Design a folding can opener that also turns 0.5 × 3 mm slotted screws (ISO 2380). It shares a handle and rivet with other blades.

Coordinates from the rivet axis: x toward the handle's end, y toward the floor.

- 3.95 mm rivet, 2.01 mm between washers, opening 4° from x toward y.
- The tang works against a 1.5 mm spring leaf rooted at x −21, underside y 4.4. Open, the leaf's end centre is at (2.0, 6.5); folded, its lower corner is at (2.0, 5.4).
- The lock bar lies at y 2.3 to 4.3. Its underside slopes 8° through (−4.3, 2.67) locked; the nose draws back to x −5.8. Closing moment 5 N m.
- Folded support: only between x −16.5 and −21, on a face through (−21, 3.4) that rises 2°.
- It must cut a lid while hooked on the can's rim, and end within 62 mm folded.
- Food, water and salt; 150,000 a year.

Cutting tinplate needs a hard edge, so the opener is blanked from 420, hardened to 52 HRC and ground to 2 mm.

A beak points down 28 mm from the rivet, with its curved edge ground at 35°. A 0.4 mm step thins one face behind that edge. Between beak and root is a deep opening for the can's rim, about 6 mm wide at its mouth. On its near side a foot with a raised lip hooks under the rim and gives the beak something to lever against.

The same foot is the folded rest. It reaches 22 mm from the rivet and so lands on the short support beyond x −16.5.

The end is thinned by two 9° bevels to 0.5 mm and is 2.9 mm wide, for small screws.

The tang has a 6 mm rim for the leaf, a flat and shoulder for the open stop, a 42° ramp for the folded hold, and an 8° lock notch.

The part in CadQuery (millimetres):

```python
"""Can opener, drawn from the rivet axis: x toward its tip, y toward its back. Open, this x lies 4° from the brief's x, toward the brief's y."""

from math import copysign, cos, dist, radians, sin, tan
import cadquery as cq

WALL = 1.2
PIVOT = (10.1, 92)
CROWN_R, CROWN_Y, CROWN_GAP = 120, 45.5, 0.02  # the handle's bowed floor, from which the leaf's height follows
LEAN = 4
CROWN_X = CROWN_R + CROWN_GAP
BORE = 4
FLOOR = CROWN_R - WALL - (CROWN_X - PIVOT[0]) * cos(radians(LEAN)) - (PIVOT[1] - CROWN_Y) * sin(radians(LEAN))
FLOOR_END = -22


def polar(start, length, angle):
    return start[0] + length * cos(radians(angle)), start[1] + length * sin(radians(angle))


TANG_R, TANG_FLAT, SHOULDER, BACK = 6, 5.5, 2.43, 6.7
COMB_T = 1.5
LEAF_ROOT = -21
LEAF_L = 23
LEAF_Y = FLOOR - COMB_T
ON_RAMP, RAMP, RAMP_FOOT = 2.5, 42, 0.16  # closed, the leaf's tip presses on a ramp and holds the implement in
STUD_X = -33.5
BAR_T, BAR_W, BAR_Y, WEDGE, WEDGE_L = 2, 4.5, 3.3, 8, 2.6  # its nose is a self-locking wedge
BAR_LOW, BAR_HIGH, WEDGE_RISE = BAR_Y - BAR_T / 2, BAR_Y + BAR_T / 2, WEDGE_L * tan(radians(WEDGE))
SLOT_FRONT, STROKE, TAKE_UP = -3.2, 2.6, 1.1  # the wedge is tight TAKE_UP short of the slot's end, and follows play and wear
SLOT_REAR = SLOT_FRONT - STROKE - BAR_W
FLANK = (SLOT_FRONT - TAKE_UP, BAR_LOW + WEDGE_RISE)
NOTCH_END = polar(FLANK, TAKE_UP + 0.3, WEDGE)
NOTCH = [(*NOTCH_END, 0.3), (NOTCH_END[0], BAR_HIGH + 0.2, 0.3), (-7, BAR_HIGH + 0.2), polar(FLANK, -2, WEDGE)]
KEEPER_T = 1
PRONG_ANGLE = 2
REST = (LEAF_ROOT, LEAF_Y - KEEPER_T)
LEAF_TIP = polar(polar((LEAF_ROOT, FLOOR - COMB_T / 2), LEAF_L, ON_RAMP), COMB_T / 2, ON_RAMP - 90)
FOOT, EAR = polar(LEAF_TIP, -RAMP_FOOT, RAMP), SLOT_FRONT + 0.1
RELIEF = [polar(LEAF_TIP, 3, RAMP), FOOT, (EAR, FOOT[1] + (EAR - FOOT[0]) * tan(radians(ON_RAMP)), 0.6), (EAR, BAR_LOW - 0.4, 0.5), (SLOT_REAR - 0.2, BAR_LOW - 0.4, 0.5)]
ON_KEEPER = [*RELIEF, (*polar(REST, SLOT_REAR - 0.2 - REST[0], PRONG_ANGLE), 0.5), REST, (FLOOR_END, LEAF_Y), (STUD_X, LEAF_Y), (STUD_X, 8)]
THICK = 2
SWING = 178  # 2° short of a half turn, so that a nail reaches the nick when closed
OUTLINE = [(19, 7.7, 80), (34, 6.4, 40), (41.4, 4.3), (41, 1.4), (38.8, 0.4, 1), (34.2, -3.9, 11), (28.1, -5, 0.3), (29.9, 1.5, 1.5), (21, 2.7, 15), (16, 2.1, 2), (16, -3.3, 2),
           (21, -3.6, 1), (22, -2.4, 0.3), (22.3, -5.3, 1.6), (13, -5.6, 3), (10.5, -2.6, 1)]
BEVELS = [([(40.9, 0.4), (41.7, 6.8)], s * 0.25, s * 9) for s in (1, -1)] + [([(27, -5.2), (34.2, -3.9, 11), (37.9, -0.4)], 0.55, -35)]  # ISO 2380 tip, 0.5 x 3
NICK = ((20, 6), (31, 5.3), -1)  # from, to, and the face that has it
NICK_DEPTH = 0.7
BEAK, BEAK_DEPTH = [(27, -7), (27.4, 4.4, 1.6), (39.2, 0.5), (39.2, -7)], 0.4


def path(corners, close=False):
    """A line through corners, each rounded by its radius."""
    points = [cq.Vector(*c[:2]) for c in corners]
    line = cq.Workplane("XY")
    for i, corner in enumerate(points):
        start, radius = corner, corners[i][2] if len(corners[i]) > 2 else 0
        if radius:
            back = (points[i - 1] - corner).normalized()
            ahead = (points[(i + 1) % len(points)] - corner).normalized()
            half = back.getAngle(ahead) / 2
            start, end = corner + back * (radius / tan(half)), corner + ahead * (radius / tan(half))
            middle = corner + (back + ahead).normalized() * (radius / sin(half) - radius)
        line = line.lineTo(start.x, start.y) if i else line.moveTo(start.x, start.y)
        if radius:
            line = line.threePointArc(middle, end)
    return line.close() if close else line.wire()


def plate(corners):
    """An outline in the implement's thickness."""
    return path(corners, close=True).extrude(THICK).translate((0, 0, -THICK / 2))


def turn(shape, angle):
    return shape.rotate((0, 0, 0), (0, 0, 1), angle)


def profile():
    """The implement's outline on the common tang: cam rim, flat and shoulder for the open stop, lock notch, and ramp for the closed one."""
    flat = cq.Workplane("XY").box(TANG_R, 2, THICK).translate((0, TANG_FLAT + 1, 0))
    return (
        cq.Workplane("XY")
        .cylinder(THICK, TANG_R)
        .cut(turn(flat, -LEAN))
        .union(plate([(SHOULDER, 0), (SHOULDER, BACK), *OUTLINE, (TANG_R - 1, -3)]))
        .cut(turn(plate(NOTCH), -LEAN))
        .cut(turn(plate(ON_KEEPER), SWING - LEAN))
        .cut(cq.Workplane("XY").cylinder(THICK, BORE / 2))
    )


def across(origin, way):
    """A workplane square to way, with its x to the left."""
    return cq.Workplane(cq.Plane(origin=origin, xDir=cq.Vector(0, 0, 1).cross(way), normal=way))


def bevel(edge, z, angle):
    """What the wheel takes off along an edge."""
    face, slope = copysign(THICK / 2 + 0.05, angle), tan(radians(angle))
    start = cq.Vector(*edge[0])
    return (
        across(start, cq.Vector(*edge[1][:2]) - start)
        .polyline([(-0.02, z - 0.02 * slope), ((face - z) / slope, face), (-0.3, face), (-0.3, z - 0.02 * slope)])
        .close()
        .sweep(path(edge), transition="transformed")
    )


def nick():
    """The nail nick: a vee that dips into the face along an arc."""
    a, b, side = cq.Vector(*NICK[0]), cq.Vector(*NICK[1]), NICK[2]
    r = dist(*NICK[:2]) ** 2 / 8 / NICK_DEPTH + NICK_DEPTH / 2
    centre = (a + b) * 0.5 + cq.Vector(0, 0, side * (THICK / 2 + r - NICK_DEPTH))
    return (
        across(centre, b - a)
        .polyline([(0, side * r), (-1, side * (r - 1)), (1, side * (r - 1))])
        .close()
        .revolve(360, (0, 0, 0), (1, 0, 0))
    )


# Blanked, nicked and ground.
opener = profile()
for edge in BEVELS:
    opener = opener.cut(bevel(*edge))
opener = opener.cut(nick())
opener = opener.cut(path(BEAK, close=True).extrude(BEAK_DEPTH).translate((0, 0, THICK / 2 - BEAK_DEPTH)))

result = opener
```
